We need the coloured piece that tells one version of a pool cleaner from the next. It covers the nose of the upper body, where a hand closes to lift the machine (150 N when full).

Positions are x from the middle, y rearward from the front axle, z up from the floor. At the middle the nose is upright at y -102 from z 160 to 173, then rounds over to y -86 at z 186. At x ±95 it lies 7 mm further back. The finger recess behind it begins at y -78. Two 4.2 mm thread-forming screws come up at x ±42, y -86.3 through a plate whose top is at z 155, and reach 10 mm above it. The body has 9.8 mm holes there.

No fastener may show. Expect sun, chlorine and wet hands. 30,000 a year, in changing colours.

The piece is seen and gripped in the sun, so I mould it in coloured ASA. It is a 1.8 mm shell that follows the nose at a distance of 0.4 mm, which takes up the tolerance of two curved mouldings. Its outside stands 2.2 mm proud of the body. The face widens upward, from 152 mm at its lower edge to nearly 180 at the shoulder, and ends just short of the finger recess. Left square, its outer edges would stand proud just where a wet hand closes and pulls, so I round them by 1 mm all the way round. The two ridges that cross the nose are rounded by 5 mm and the rear corners by 3 mm, so that this round runs on without a break. At the sharper ridge that takes about 0.2 mm off the shell.

Two 8.4 mm posts go down through the body's holes to the plate at z 155, where the screws enter from below and stay hidden. If the whole lift came on the trim, each post would carry 75 N, or 1.6 MPa beside its 3.3 mm pilot hole. I run the pilots up to z 185. That is deeper than the screws need, but it leaves less thick plastic behind the show face, where it would sink. Pilots that ended at z 183 would leave 4 to 5 mm of solid plastic over them, as the face slopes there, against the shell's 1.8 mm; at z 185 it is 2 to 3 mm. The plastic round each pilot is still 3.2 mm thick, so a smooth face would show two sink marks. The top of the face therefore gets a spark-eroded grain of about Ra 3 µm, to hide what the posts still draw in. The grain ends at the front ridge, as the upright front below it has too little draft for one. Posts and shell draw in one direction, so the tool needs no slides.

The model, in FreeCAD:

```python
"""Handle trim."""

import math
import FreeCAD as App
import Part
from FreeCAD import Vector

DRAFT = 0.8
LEAST = 0.55
SIDES = (1, -1)
PILOT = {2.9: 2.3, 3.5: 2.8, 4.2: 3.3}  # holes for thread-forming screws


def tan(angle):
    return math.tan(math.radians(angle))


ROOF = 155
TRIM_SCREW = (42, -86.3)
HULL = [
    ((0, -102.4, 160), (0, -102, 173), (0, -86, 186), (0, 14, 198)),
    ((50, -100.4, 160), (50, -100, 173), (48, -84, 186), (45, 14, 198)),
    ((95, -95.4, 160), (95, -95, 173), (92, -78, 186), (84, 14, 198)),
    ((133.2, -85.4, 160), (133, -85, 173), (127, -63, 186), (110, 15, 198)),
    ((156.4, -68.3, 159), (156, -68, 172), (148, -46, 187), (125, 18, 198)),
    ((163.4, -38, 156), (163, -38, 170), (158, -20, 191), (130, 26, 199)),
    ((163.4, 10, 147), (163, 10, 160), (160, 15, 198), (131, 40, 202)),
    ((163.4, 52, 137), (163, 52, 150), (160, 52, 207), (131, 60, 211)),
    ((163.4, 85, 130), (163, 85, 142), (159, 85, 223), (130, 87, 229)),
    ((163.6, 145, 126), (163, 143, 138), (155, 140, 232), (125, 140, 237)),
    ((166, 208, 165), (162, 203, 177), (148, 200, 238), (120, 198, 242)),
    ((169, 250, 196), (158, 247, 206), (142, 245, 242), (114, 242, 245)),
    ((173, 289, 208), (150, 286, 218), (135, 285, 244), (109, 280, 247)),
    ((174, 329, 204), (141, 323, 213), (126, 320, 244), (102, 308, 247)),
    ((150, 360, 196), (120, 347, 207), (109, 339, 243), (88, 317, 247)),
    ((76, 367, 195), (62, 351, 206), (58, 343, 243), (48, 321, 247)),
    ((0, 368, 195), (0, 352, 206), (0, 344, 243), (0, 323, 247)),
]
HULL_FOOT = 70
RECESS = [(0, -78, 500), (104, -71, 15), (103, -25, 24), (0, -24.5, 400)]


def unit(v):
    return Vector(v).normalize()


def both(half):
    """A whole outline from its +x half."""
    return [*half, *((-p[0], *p[1:]) for p in reversed(half) if p[0])]


def outline(points, z=0):
    """A wire through corners (a, b), or (a, b, radius) where they are rounded."""
    corners = []
    for before, p, after in zip(points[-1:] + points[:-1], points, points[1:] + points[:1]):
        at, radius = Vector(p[0], p[1], z), p[2] if len(p) > 2 else 0
        if not radius:
            corners.append((at,))
            continue
        a, b = (unit(Vector(q[0], q[1], z) - at) for q in (before, after))
        half = math.acos(max(a.dot(b), -1)) / 2
        reach = radius / math.tan(half)
        corners.append((at + a * reach, at + unit(a + b) * (radius / math.sin(half) - radius), at + b * reach))
    edges = []
    for corner, after in zip(corners, corners[1:] + corners[:1]):
        if len(corner) > 1:
            edges.append(Part.Arc(*corner).toShape())
        edges.append(Part.LineSegment(corner[-1], after[0]).toShape())
    return Part.Wire(edges)


def grown(points, by):
    """The same corners, set outward by so much."""
    ring = list(zip(points[-1:] + points[:-1], points, points[1:] + points[:1]))
    hand = math.copysign(1, sum(p[0] * q[1] - p[1] * q[0] for _, p, q in ring))
    moved = []
    for before, p, after in ring:
        a, b = (unit(Vector(q[1] - o[1], o[0] - q[0], 0)) * hand for o, q in ((before, p), (p, after)))
        at = Vector(p[0], p[1], 0) + (a + b) * (by / (1 + a.dot(b)))
        radius = p[2] if len(p) > 2 else 0
        moved.append((at.x, at.y, radius and max(radius + by * math.copysign(1, a.cross(b).z * hand), 0.3)))
    return moved


def prism(points, z0, z1, draft=DRAFT, grow=0):
    """An outline at z0, drawn to z1 with its sides leaning in by the draft."""
    start = outline(grown(points, grow), z0)
    end = outline(grown(points, grow - abs(z1 - z0) * tan(draft)), z1)
    return Part.makeLoft([start, end], True, True)


def lengthwise(points, y0, y1):
    """A front view (x, z), drawn along the robot."""
    start = outline(points, -y0).rotated(Vector(0, 0, 0), Vector(1, 0, 0), 90)
    return Part.Face(start).extrude(Vector(0, y1 - y0, 0))


def peg(d, z0, z1, at=(0, 0), draft=0):
    """A round of diameter d at z0 that narrows toward z1 by the draft."""
    tip = d / 2 - abs(z1 - z0) * tan(draft)
    return Part.makeCone(d / 2, tip, z1 - z0, Vector(at[0], at[1], z0))


def pilot(screw, mouth, end, at=(0, 0)):
    """The cored hole for a thread-forming screw."""
    return peg(PILOT[screw], mouth, end, at, LEAST)


def spline(points, knots, first, last):
    """A smooth cubic through the points at these knots, with the first and last derivatives given."""
    spans = [b - a for a, b in zip(knots, knots[1:])]
    slopes = [(q - p) * (1 / h) for p, q, h in zip(points, points[1:], spans)]
    n = len(spans)
    # The derivatives at the points, from equal curvature on both sides of each
    factors, rates = [0], [first]
    for i in range(1, n):
        a, b = spans[i - 1], spans[i]
        pivot = 2 * (a + b) - b * factors[-1]
        rates.append((slopes[i - 1] * (3 * b) + slopes[i] * (3 * a) - rates[-1] * b) * (1 / pivot))
        factors.append(a / pivot)
    rates.append(last)
    for i in range(n - 1, 0, -1):
        rates[i] = rates[i] - rates[i + 1] * factors[i]
    poles = [points[0], points[0] + first * (spans[0] / 3)]
    for i in range(1, n):
        a, b = spans[i - 1], spans[i]
        poles.append(points[i] + (rates[i] * (a + b) + rates[i + 1] * a - slopes[i] * (3 * a)) * (1 / 3))
    poles += [points[-1] - last * (spans[-1] / 3), points[-1]]
    curve = Part.BSplineCurve()
    curve.buildFromPolesMultsKnots(poles, [4] + [1] * (n - 1) + [4], knots, False, 3)
    return curve.toShape()


def inward(before, point, after, along):
    """The step from a point of a skin to the same point of a skin 1 mm inside it."""
    a, b = (unit(along.cross(q - p)) for p, q in ((before or point, point if before else after), (point if after else before, after or point)))
    return (a + b) * (-1 / (1 + a.dot(b)))


def hull(t):
    """The body's sculpted outside, t under its skin."""
    def crown(low, high):
        return Vector(low.x + 0.42 * (high.x - low.x), low.y + 0.42 * (high.y - low.y), low.z + 0.58 * (high.z - low.z))

    def tangent(rows, i, k):
        if i in (0, len(rows) - 1):
            return Vector(1 if i == 0 else -1, 0, 0)
        return unit(rows[i + 1][k] - rows[i][k]) + unit(rows[i][k] - rows[i - 1][k])

    given = [[Vector(*p) for p in station] for station in HULL]
    rows = []
    for i, (lip, root, shoulder, edge) in enumerate(given):
        out = unit(tangent(given, i, 0).cross(Vector(0, 0, 1)))
        foot = Vector(lip.x, lip.y, HULL_FOOT) + out * ((lip.z - HULL_FOOT) * tan(1))
        rows.append([foot, lip, crown(lip, root), root, crown(root, shoulder), shoulder, edge])
    steps = [0.0]
    for a, b in zip(given, given[1:]):
        steps.append(steps[-1] + (b[1] - a[1]).Length)
    rails = [[row[k] + inward(row[k - 1] if k else None, row[k], row[k + 1] if k < 6 else None, tangent(rows, i, k)) * t for i, row in enumerate(rows)] for k in range(7)]
    rails[0] = [Vector(p.x, p.y, HULL_FOOT - t) for p in rails[0]]
    rails[1:1] = [[foot + (lip - foot) * (k / 4) for foot, lip in zip(*rails[:2])] for k in (1, 2, 3)]
    rails.append([Vector(0.6 * p.x, 0.6 * p.y + 66, 262 - t) for p in rails[-1]])
    wires = []
    for rail in rails:
        first = Vector(rail[1].x / steps[1], 0, 0)
        last = Vector(-rail[-2].x / (steps[-1] - steps[-2]), 0, 0)
        half = spline(rail, steps, first, last)
        wires.append([half, half.mirror(Vector(0, 0, 0), Vector(1, 0, 0))])
    faces = [Part.Face(Part.Wire(wires[0])), Part.Face(Part.Wire(wires[-1]))]
    for first, last in ((0, 4), (4, 6), (6, 8), (8, 9), (9, 10)):
        for side in (0, 1):
            faces += Part.makeLoft([Part.Wire([pair[side]]) for pair in wires[first:last + 1]], False, False, False, 8).Faces
    skin = Part.makeCompound(faces)
    skin.sewShape()
    return Part.makeSolid(skin.Shells[0])


TRIM_FACE, TRIM_PROUD, TRIM_GAP = [(76, ROOF + 1.2, 8), (93, 196)], 2.2, 0.4  # the lower corners end clear of the skin's seam at z 160, for the rim's round
RIM_ROUND, RIDGE_ROUND, CORNER_ROUND = 1, 5, 3  # for the hand: the outer edges, the ridges across the nose and the rear corners

screws = [(s * TRIM_SCREW[0], TRIM_SCREW[1]) for s in SIDES]
posts = Part.makeCompound([peg(8.4, ROOF, 195, at, -DRAFT) for at in screws])
posts = posts.common(hull(-(TRIM_PROUD + TRIM_GAP) / 2))

trim = lengthwise(both(TRIM_FACE), -120, -60)
# All is rounded while the trim is solid, and it is hollowed last. The first cut lies within that hollow, and gives the rear corners a clean lower end
trim = trim.cut(Part.makeBox(240, 38, 22, Vector(-120, -88, 150)))
trim = trim.cut(prism(both([(120, -50), (120, -70.5), RECESS[0]]), 170, 200, -2, 0.3))
trim = trim.makeFillet(CORNER_ROUND, sorted(trim.Edges, key=lambda edge: edge.CenterOfMass.y)[-2:])
trim = trim.common(hull(-TRIM_PROUD))
# The skin's ridges lie over the hull's root and shoulder
ridges = [min(trim.Edges, key=lambda edge: edge.distToShape(Part.Vertex(*at))[0]) for at in HULL[1][1:3]]
trim = trim.makeFillet(RIDGE_ROUND, ridges)
# From the edge along the finger recess, the round follows the whole smooth rim
trim = trim.makeFillet(RIM_ROUND, [max(trim.Edges, key=lambda edge: edge.CenterOfMass.z)])
trim = trim.cut(hull(-TRIM_GAP))
trim = trim.fuse(posts.Solids)
for at in screws:
    trim = trim.cut(pilot(4.2, ROOF, 185, at))  # up to the shell; a grain on the top of the face hides what the posts still draw in

result = trim
Part.show(result)
```
